Our cleaning robot's battery slides in through a door in the sloping front of its hood. Design the shelf it stands on.

Datum: x forward, y from the middle, z up. The shelf's top is z = 0.

- Hood sides: 1.5 mm aluminium, inner faces at y ±160.5. They carry the shelf, and it braces them.
- Hood front: its inner face is at x 181 at shelf height, and further forward below.
- Battery: 2.1 kg, 110 long, 172 wide, 56 high, its back at x 23, its lower back edge bevelled 3.5 mm. Two 6 mm pegs with tapered tips stick out 10 mm behind it at y ±60, z 15. They must locate it and keep its back down.
- A hand screw, M5, holds the battery's foot at x 148, y −62.
- Two guides, parts of their own, are welded on the shelf 0.5 mm clear of the battery's sides. They steer the pegs to their holes.

Damp air, and jolts when the robot crosses panel gaps. One per robot, 200 a year.

One folded sheet does three jobs: shelf, back stop and brace. It is 5052-H32, 3.04 mm thick, laser-cut, bent and welded to the hood's sides, then powder-coated with the hood.

The shelf spans the full 321 mm and runs forward to x 177.5, 4 mm short of the sloping front. There it turns down 20 mm, which stiffens the long free edge and gives the hand a smooth bend instead of a cut edge.

At the back, a 180 mm wide tongue turns up 26 mm, with its face at x 23. Two 6.5 mm holes in it take the 6 mm pegs, so the battery's rear can neither lift nor shift, and one screw in front is enough.

That screw goes into an M5 clinch nut in a 6.4 mm hole, because the thread is used at every battery change. The battery's 21 N is a light load on this span.

The model, in OpenSCAD:

```openscad
/* Battery tray. Spans the hood behind the battery's door. Its top is at z = 250 here, which is the brief's z = 0; x and y are the brief's. */

$fn = 96;

SHEET = 3.04;
SHEET_R = 3.2;
CLINCH_HOLE = 6.4;
TIER_FRONT = 209;
TIER_Y = 160.5;
TIER_Z = 215.5;
TOP_FRONT = 126;
TOP_Z = 319.5;
SLOPE = atan2(TIER_FRONT - TOP_FRONT, TOP_Z - TIER_Z);  // of the front, from upright
BAY_Y = 90;
BAY_Z = 250;
BAY_REAR = 23;
BATTERY_PEG_Y = 60;
BATTERY_PEG_Z = 15;
BATTERY_SCREW = [148, -62];

PEG_HOLE = 6.5;
LIP = 20;      // front flange, down from the top
BACK = 26;     // rear flange, up from the top
BACK_R = 3;    // its upper corners
eps = 0.01;

// x of the hood's sloping front at a height.
function front_x(z) = TIER_FRONT - (z - TIER_Z) * tan(SLOPE);

// Points of an arc about c, from angle a to angle b.
function arc(c, r, a, b, n = $fn / 4) =
    [for (i = [0:n]) c + r * [cos(a + (b - a) * i / n), sin(a + (b - a) * i / n)]];

z = BAY_Z;
front = front_x(BAY_Z) - 4;
w = TIER_Y;
outer_r = SHEET_R + SHEET;

// Extrudes an (x, z) profile along y, centred.
module across(width) {
    rotate([90, 0, 0])
        linear_extrude(width, center = true)
            children();
}

// The base and its front flange.
module base() {
    bend = [front - outer_r, z - outer_r];
    across(2 * w)
        polygon(concat(
            [[BAY_REAR + SHEET_R, z - SHEET], [BAY_REAR + SHEET_R, z]],
            arc(bend, outer_r, 90, 0),
            [[front, z - LIP], [front - SHEET, z - LIP]],
            arc(bend, SHEET_R, 0, 90)
        ));
}

// The rear flange and its bend, running a little into the base.
module back() {
    bend = [BAY_REAR + SHEET_R, z + SHEET_R];
    intersection() {
        across(2 * BAY_Y + 2)
            polygon(concat(
                [[BAY_REAR, z + BACK + 1]],
                arc(bend, SHEET_R, 180, 270),
                [[BAY_REAR + outer_r, z], [BAY_REAR + outer_r, z - SHEET]],
                arc(bend, outer_r, 270, 180),
                [[BAY_REAR - SHEET, z + BACK + 1]]
            ));
        translate([BAY_REAR - SHEET - 1, 0, 0])
            rotate([90, 0, 90])
                linear_extrude(SHEET + outer_r + 2)
                    hull() {
                        for (s = [-1, 1])
                            translate([s * (BAY_Y - BACK_R), z + BACK - BACK_R])
                                circle(BACK_R);
                        translate([-BAY_Y, z - SHEET - 1])
                            square([2 * BAY_Y, SHEET + 2]);
                    }
    }
}

difference() {
    union() {
        base();
        back();
    }
    for (s = [-1, 1])
        translate([BAY_REAR + eps, s * BATTERY_PEG_Y, z + BATTERY_PEG_Z])
            rotate([0, -90, 0])
                cylinder(d = PEG_HOLE, h = SHEET + 2 * eps);
    translate([BATTERY_SCREW[0], BATTERY_SCREW[1], z - SHEET - eps])
        cylinder(d = CLINCH_HOLE, h = SHEET + 2 * eps);
}
```
